The craft, a folding toy quadcopter, stands on the ends of its four arms. This is an arm's lower half, one design for every corner. Datum: fold axis, ground z 0, motor on +x, mm.

- Turns on a 3.5 post between two fixed lugs: the lower one's top is at z 8.9, the upper one's underside at z 15.6, 0.1 above the upper half.
- Stop key on the post: radius 4.4 (3.5 at the folded stop), 70° wide, top z 11.6, centred 246° from the arm when open and 114° when folded; mirrored on two corners. It takes 0.34 N m.
- Upper half meets it at z 12.7: root 8.9 diameter; beam half width 3.75 at x 1, 2.55 at x 15; pod 9.6 diameter at x 17. It has a 1.0 × 1.6 peg at x 7.2, and a loop 3.6 wide, inner face x 21.9, top z 15.8.
- Motor 6 diameter, already gripped above; underside z 4.1. Two leads leave it at y ±1.5 for the root.
- Hard landings; 800,000 needed yearly; no side cores; closed by hand.

This half takes the landings and the stop load, so it is nylon, a shell 0.9 mm thick that draws straight.

The root is cut away below over 202°. Less the key's 70°, that leaves the 132° of swing, and the cut is symmetrical, so one cover fits left and right. The key presses its end with about 17 MPa when the arm is open and 30 when it is folded. Above the cut, a floor roofs the key so that no lead can fall beside it. The bore is 3.7 mm.

A 1.5 mm peg stands in the pod's foot, 0.25 mm under the motor. In a hard landing it stops the can from being driven down out of its grip. The ribs here have a 6.2 mm bore: they steady the can without fighting the upper half. The leads pass either side of the peg and climb a channel on the pod's inner side.

At the outer end a hook, 3.4 mm wide, snaps over the loop with a 0.38 mm barb. A hole takes the upper half's peg, which locates the cover but doesn't hold it down; at the root the two lugs keep the halves from parting by more than 0.2 mm. So the cover closes without a screw.

CAD program (build123d, mm):

```python
"""Arm cover."""

import math
from build123d import *

ARM = 17  # pivot to motor
FOLD = 132
SEAM = 12.7  # shells, arms and pods all part at this height
ARM_WALL = 0.9
ROOT = 0.3  # how far a rib or boss is sunk into the wall that carries it
SHELL_DRAFT = 1.5
RIB_DRAFT = 0.6
LUG_R = 4.8
LOW_LUG_TOP = 8.9
POST_D = 3.5
POST_PLAY = 0.2
KEY_SPAN = 70
KEY_H = 2.7
END_PLAY = 0.1
ARM_UNDER = LOW_LUG_TOP + END_PLAY
ROOT_R = 4.45
ROOT_FLOOR = 3.4  # it roofs the stop key, so that no lead can fall beside it
BEAM = [(1, 3.75), (15, 2.55)]  # (x, half width)
BEAM_CHAMFER = 0.7
ARM_PEG_X, ARM_PEG_D, ARM_PEG_L, ARM_BOSS_D = 7.2, 1.0, 1.6, 2.6
POD_R, POD_TOP = 4.8, 20
POD_CUP = [(POD_R, SEAM), (4.65, 7.5), (4.35, 3)]
FOOT_R, FOOT_EDGE = 3.9, 0.8
WINDOW_W = 3.6
WINDOW_Z = 16.9
LOOP_Z = (13.6, 15.8)
HOOK_PLAY, BARB, HOOK_T, CATCH_Z = 0.1, 0.38, 0.7, LOOP_Z[1] + 0.12
HOOK_X, HOOK_W, HOOK_TOP = ARM + POD_R + 0.02, WINDOW_W - 2 * HOOK_PLAY, WINDOW_Z
DUCT_W, DUCT_OUT, DUCT_Z = 3.2, 5.1, 1.3  # the rib in which the leads climb
MOTOR_D = 6
MOTOR_L = 15
MOTOR_TOP = POD_TOP - ARM_WALL
MOTOR_Z = MOTOR_TOP - MOTOR_L
MOTOR_PEG_D = 1.5
MOTOR_PEG_GAP = 0.25


def tan(degrees):
    return math.tan(math.radians(degrees))


def polar(radius, degrees):
    return Vector(radius, 0).rotate(Axis.Z, degrees)


def sector(inner, outer, middle, span, z):
    """Part of a ring about z."""
    ends = [middle - span / 2, middle, middle + span / 2]
    with BuildSketch() as face:
        with BuildLine():
            a = ThreePointArc(*(polar(outer, e) for e in ends))
            b = ThreePointArc(*(polar(inner, e) for e in ends))
            Line(a @ 0, b @ 0)
            Line(a @ 1, b @ 1)
        make_face()
    face = face.face()
    return (face if face.normal_at().Z > 0 else -face).moved(Location((0, 0, z)))


def rib(x, y, length, width, start, end, angle=0, draft=RIB_DRAFT):
    """A rib, or the steel of a notch, that thins from its root at z = start to length x width at z = end."""
    grow = 2 * abs(end - start) * tan(draft)
    with BuildPart() as part:
        for z, more in ((start, grow), (end, 0)):
            with BuildSketch(Plane.XY.offset(z)):
                with Locations((x, y)):
                    Rectangle(length + more, width + more, rotation=angle)
        loft(ruled=True)
    return part.part


def pin(x, y, d, start, end):
    """A round boss or core pin that thins from its root at z = start to d at z = end."""
    way = Plane((x, y, start), z_dir=(0, 0, end - start))
    return Solid.make_cone(d / 2 + abs(end - start) * tan(RIB_DRAFT), d / 2, abs(end - start), way)


def beam(top, wall=0.0):
    """The arm's beam from the seam to z = top; with wall, the room in it."""
    way = math.copysign(1, top - SEAM)
    low, top, edge = SEAM - way * bool(wall), top - way * wall, BEAM_CHAMFER - 0.55 * wall
    with BuildPart() as part:
        for x, half in BEAM:
            foot, knee = half - wall - (low - SEAM) * way * tan(SHELL_DRAFT), half - wall - (abs(top - SEAM) - edge) * tan(SHELL_DRAFT)
            side = [(foot, low), (knee, top - way * edge), (knee - edge, top)]
            with BuildSketch(Plane.YZ.offset(x)):
                Polygon(*side, *((-y, z) for y, z in side[::-1]), align=None)
        loft(ruled=True)
    return part.part


def pod_cup(wall=0.0):
    """The pod below the seam; with wall, the room in it."""
    curve = [(r - wall * 1.02, z) for r, z in POD_CUP]
    high, foot = SEAM + bool(wall), (FOOT_R - 0.85 * wall, wall)
    with BuildPart() as part:
        with BuildSketch(Plane.XZ) as profile:
            with BuildLine():
                ThreePointArc(*curve)
                Polyline(curve[2], foot, (0, wall), (0, high), *([(curve[0][0], high)] if wall else []), curve[0])
            make_face()
            fillet(profile.vertices().sort_by_distance((*foot, 0))[0], FOOT_EDGE - wall / 2)
        revolve(axis=Axis.Z)
    return part.part.rotate(Axis.Z, 20).moved(Location((ARM, 0, 0)))


def motor_ribs(body, low, high, bore):
    """Four ribs between the pod's wall and the motor, with a lead-in at the seam."""
    mouth, far = sorted((low, high), key=lambda z: abs(z - SEAM))
    lead = mouth + math.copysign(0.8, far - mouth)
    with BuildPart() as part:
        for angle in (45, 135):
            add(rib(ARM, 0, 2 * POD_R, ARM_WALL, far, mouth, angle))
        add(body, mode=Mode.INTERSECT)
        with BuildSketch(Plane.XZ):
            with Locations((ARM, 0)):
                Polygon((0, mouth), (bore / 2 + 0.4, mouth), (bore / 2, lead), (bore / 2, far), (0, far), align=None)
        revolve(axis=Axis((ARM, 0, 0), (0, 0, 1)), mode=Mode.SUBTRACT)
    return part.part


def duct(wall=0.0):
    """The rib on the pod's inner side in which the leads climb; with wall, the channel in it."""
    return rib(ARM - (DUCT_OUT - wall + 1) / 2, 0, DUCT_OUT - wall - 1, DUCT_W - 2 * wall, SEAM - 1.5 + wall, DUCT_Z + wall)


with BuildPart() as cover:
    add(beam(ARM_UNDER))
    add(pod_cup())
    add(duct())
    add(pin(0, 0, 2 * ROOT_R - 0.08, SEAM, ARM_UNDER))
    add(beam(ARM_UNDER, ARM_WALL), mode=Mode.SUBTRACT)
    add(pod_cup(ARM_WALL), mode=Mode.SUBTRACT)
    add(duct(ARM_WALL), mode=Mode.SUBTRACT)
    add(pin(0, 0, 2 * (ROOT_R - ARM_WALL) - 0.08, SEAM + 0.1, ARM_UNDER + ROOT_FLOOR), mode=Mode.SUBTRACT)
    # root: floor with the bearing hole, cut away below where the stop key runs; it rides on the key's top
    add(pin(0, 0, 2 * ROOT_R - 1, ARM_UNDER + 0.5, ARM_UNDER + ROOT_FLOOR))
    add(pin(0, 0, POST_D + POST_PLAY, LOW_LUG_TOP, SEAM), mode=Mode.SUBTRACT)
    extrude(sector(1, LUG_R, 180, FOLD + KEY_SPAN, LOW_LUG_TOP - ROOT), amount=KEY_H + END_PLAY + ROOT, taper=RIB_DRAFT, mode=Mode.SUBTRACT)
    add(pin(ARM_PEG_X, 0, ARM_BOSS_D, ARM_UNDER + 0.5, SEAM))
    with Locations((ARM_PEG_X, 0, SEAM)):
        CounterSinkHole(ARM_PEG_D / 2 + 0.05, ARM_PEG_D / 2 + 0.2, ARM_PEG_L + 0.8, 60)
    # pod: ribs round the motor, the peg under it, the hook
    add(motor_ribs(pod_cup(ARM_WALL / 2), MOTOR_Z - 3, SEAM - 0.3, MOTOR_D + 0.2))
    add(pin(ARM, 0, MOTOR_PEG_D, 0.5, MOTOR_Z - MOTOR_PEG_GAP))
    with BuildSketch(Plane.XZ):
        x, barb = HOOK_X, HOOK_X + HOOK_PLAY + BARB
        Polygon((x - ARM_WALL, SEAM - 1.5), (x - 0.5, SEAM - 1.5), (x - 0.5, SEAM), (x, SEAM), (x, CATCH_Z), (barb, CATCH_Z), (barb, CATCH_Z + 0.2),
                (x - 0.1, HOOK_TOP), (x - HOOK_T, HOOK_TOP), align=None)
    extrude(amount=HOOK_W / 2, both=True)

result = cover.part
```
